- Turned by hand, then with a 10 mm hexagon key at up to 28 N m, it spreads five 10 mm balls to lock a clamping bolt.
- Works inside a sleeve. Datum: the sleeve's clamping face; distances run toward the tip.
- Sleeve: 40 mm collar from -14 to 0, a 21 mm mouth down to -2.5, M20 x 1.5 thread to 21, then an 18.5 mm core to 57.5 mm.
- Ball centres lie at 51.35 mm. They must move from 8.7 mm off axis (released) to 11.3 (locked) and 12.3 (end of draw).
- A fixed 4 mm dog, centred at -7, reaches to 7.5 mm from the axis. It must end the unscrewing but let the spindle turn.
- Greased; dust and spatter around.
- 300 a year.

Balls that move 3.6 mm outward need a cone. At 35° a side this takes 5.15 mm of travel, about three and a half turns; at 20° it would take nearly 10 mm. The cone runs from 8 to 17.8 mm across, and the balls touch it only between about 9 and 16.5 mm, so they never reach an edge.

Above the 18 mm long thread, a 14 mm neck passes the dog. After 3.75 mm of unscrewing the thread's shoulder meets the dog and the spindle stops. In the other direction, the head meets the collar 1.4 mm past the locking point.

The 40 mm head is knurled for the hand. Its hexagon socket is 8 mm deep, over a slightly wider pilot hole that takes the broach's chips. Where that hole meets the neck, 28 N m gives about 73 MPa in shear.

It is turned from 16MnCr5. The cone is case-hardened against the balls, and the thread is left soft.

The part in CadQuery (millimetres):

```python
"""Short spindle."""

from math import cos, radians, sin, sqrt, tan
import cadquery as cq

BORE = 28.05
PLATE = 25
BALL_SEAT = 3  # chamfer at the mouth of the clamped bore, on which the balls pull
STOP_T = 25
SHORT_GRIP = PLATE + STOP_T
COLLAR_H = 14
BOLT_EDGE = 1
HEAD_D = 40
HEAD_H = 10
HEAD_GAP = 1.4
BOLT_HEAD = HEAD_H + HEAD_GAP + COLLAR_H
BOLT_THREAD = 20
BOLT_PITCH = 1.5
DRILL_POINT = 140
BALL_D = 10
BALL_OVER = 1.35
BALL_OUT = BORE / 2 + BALL_SEAT + BALL_OVER - BALL_D / sqrt(2)  # radius of the balls' centres when locked
NOSE_D, CONE_ANGLE, CONE_TIP_D = 17.8, 35, 8  # 1 mm of draw is left when the balls meet their seat
NECK_D, SPINDLE_THREAD_L = 14, 18
SOCKET_AF, SOCKET_DEPTH, PILOT_D, PILOT_DEPTH = 10.1, 8, 10.3, 10  # for an ISO 2936 key 10
DOG_D = 4
KEEPER_Z = -COLLAR_H / 2
RELEASE = 2.5 * BOLT_PITCH  # two and a half turns back sink the balls
NECK_END = KEEPER_Z + DOG_D / 2 + RELEASE
SPINDLE_THREAD = (NECK_END, NECK_END + SPINDLE_THREAD_L)


def point_height(d):
    """Of a drill's point."""
    return d / 2 / tan(radians(DRILL_POINT / 2))


def cone_z(grip, d):
    """Where the cone is d across when it holds the balls in their seat."""
    angle = radians(CONE_ANGLE)
    return grip + BALL_OVER - BALL_D / 2 / sin(angle) + (BALL_OUT - d / 2) / tan(angle)


grip = SHORT_GRIP
head_d = HEAD_D

neck, thread, nose = NECK_D / 2, BOLT_THREAD / 2, NOSE_D / 2
start, end = SPINDLE_THREAD
lead, tip = thread - nose, cone_z(grip, CONE_TIP_D)
head_top = -BOLT_HEAD + HEAD_H
pilot_end = -BOLT_HEAD + PILOT_DEPTH

section = [
    # head
    (PILOT_D / 2, -BOLT_HEAD),
    (head_d / 2 - BOLT_EDGE, -BOLT_HEAD),
    (head_d / 2, -BOLT_HEAD + BOLT_EDGE),
    (head_d / 2, head_top - BOLT_EDGE),
    (head_d / 2 - BOLT_EDGE, head_top),
    # neck, thread and nose
    (neck, head_top),
    (neck, start),
    (thread, start),
    (thread, end - lead),
    (nose, end),
    (nose, cone_z(grip, NOSE_D)),
    (CONE_TIP_D / 2, tip),
    (0, tip),
    # pilot hole
    (0, pilot_end + point_height(PILOT_D)),
    (PILOT_D / 2, pilot_end),
]
screw = cq.Workplane("XZ").polyline(section).close().revolve(360, (0, 0, 0), (0, 1, 0))

socket = (
    cq.Workplane("XY", origin=(0, 0, -BOLT_HEAD))
    .polygon(6, SOCKET_AF / cos(radians(30)))
    .extrude(SOCKET_DEPTH)
)

result = screw.cut(socket)
```
